Between a robot's tool face and its lifting fork sits one bracket, 200 a year, which carries a 100 N load 240 mm ahead of that face. The face is 63 mm across and has a 31.5 H7 recess 6 mm deep, four M6 threads on a 50 mm circle at 45° to the vertical, and a 6 mm dowel at the top of that circle; the fork's plate lies level, its top 58 mm below the axis, with four M5 screws coming up 7 mm ahead of the face, 16 apart. Above, a camera's ring light, 110 across and 10 thick on a 4 mm mount, is centred 66 mm over the axis and held by two M3 screws 27 mm up, 12 apart; its front may come no further than 22 mm from the face.

The fork wants thickness and the light wants none, so I mill a stepped plate from 6061. Up to 9 mm above the axis it is 14 mm thick; above that, 5. The light's front then stands at 5 + 4 + 10 = 19 mm. At full thickness it would be 28.

The load tries to peel the fork's plate off the lower edge, where the screws have a lever of only 7 mm: 100 x 240/7 = 3,400 N, or about 860 N each. So the M5 threads go 12 mm deep. Higher up, the upper screws pull with about 490 N, which bends the thin part to 16 MPa at the step.

Those upper screws are countersunk, because the light lies over them. The lower two have cap heads in 7 mm counterbores. A 4 mm boss of 31.46 mm centres the bracket in the recess, and the dowel sets its angle. The top corners are rounded by 16 mm.

CAD program (CadQuery, mm):

```python
"""Gripper bracket."""

import math
import cadquery as cq

PITCH = {2.5: 0.45, 3: 0.5, 4: 0.7, 5: 0.8, 6: 1.0, 8: 1.25, 10: 1.5, 12: 1.0}  # M12 is a fine thread
CLEAR = {3: 3.4, 4: 4.5, 5: 5.5, 6: 6.6, 8: 9.0, 10: 11.0}
SUNK_HEAD = 2.24  # a countersunk head, in diameters
SINK = 0.3  # countersunk heads lie this far under the face
FIT = 0.02
FACE_PCD = 50
FACE_PILOT = 31.5
FACE_DOWEL = 6
BRACKET_T, GRIP_BRACKET_W, BRACKET_TOP = 14, 64, 34
MOUNT_X, BRACKET_STEP = 5, 9  # the bracket is thin above this step, so that the ring light's front stays within 22 mm of the face
FORK_Z = -58


def tapped_blind(m, depth):
    """The cutter for a tapped hole that goes up from the origin."""
    core, floor = (m - PITCH[m]) / 2, depth + 3 * PITCH[m]
    return (
        cq.Workplane("XZ")
        .polyline([(0, -0.01), (m / 2, -0.01), (m / 2, depth), (core, depth), (core, floor), (0, floor + 0.6 * core)])
        .close()
        .revolve(360, (0, 0), (0, 1))
    )


FACE_SCREW = FACE_PCD / 2 * math.sqrt(0.5)  # the face screws lie this far out in y and in z
LOW_FACE_SCREWS = [(y, -FACE_SCREW) for y in (-FACE_SCREW, FACE_SCREW)]
HIGH_FACE_SCREWS = [(y, FACE_SCREW) for y in (-FACE_SCREW, FACE_SCREW)]
FACE_PIN = (0, FACE_PCD / 2)
FORK_SCREWS = [(BRACKET_T / 2, y, FORK_Z) for y in (-24, -8, 8, 24)]
MOUNT_SCREWS = [(y, BRACKET_TOP - 7) for y in (-6, 6)]

thick_front = cq.Workplane("YZ", origin=(BRACKET_T, 0, 0))
thin_front = cq.Workplane("YZ", origin=(MOUNT_X, 0, 0))

plate = (
    cq.Workplane("YZ")
    .center(0, (BRACKET_TOP + FORK_Z) / 2)
    .rect(GRIP_BRACKET_W, BRACKET_TOP - FORK_Z)
    .extrude(BRACKET_T)
    .edges("|X and >Z")
    .fillet(16)
)
pilot = cq.Workplane("YZ").circle(FACE_PILOT / 2 - FIT).extrude(-4).faces("<X").edges().chamfer(0.5)
step = cq.Workplane("XY").box(
    BRACKET_T - MOUNT_X, 2 * GRIP_BRACKET_W, BRACKET_TOP - BRACKET_STEP, centered=(False, True, False)
).translate((MOUNT_X, 0, BRACKET_STEP))

bracket = plate.union(pilot).cut(step)
bracket = bracket.copyWorkplane(thick_front).pushPoints(LOW_FACE_SCREWS).cboreHole(CLEAR[6], 11, 7)
bracket = (
    bracket.copyWorkplane(thin_front)
    .pushPoints(HIGH_FACE_SCREWS)
    .cskHole(CLEAR[6], SUNK_HEAD * 6 + 2 * SINK, 90)
)
bracket = bracket.copyWorkplane(thin_front).pushPoints([FACE_PIN]).hole(FACE_DOWEL)
for place in FORK_SCREWS:
    bracket = bracket.cut(tapped_blind(5, 12).translate(place))
bracket = bracket.copyWorkplane(thin_front).pushPoints(MOUNT_SCREWS).hole(3)

result = bracket
```
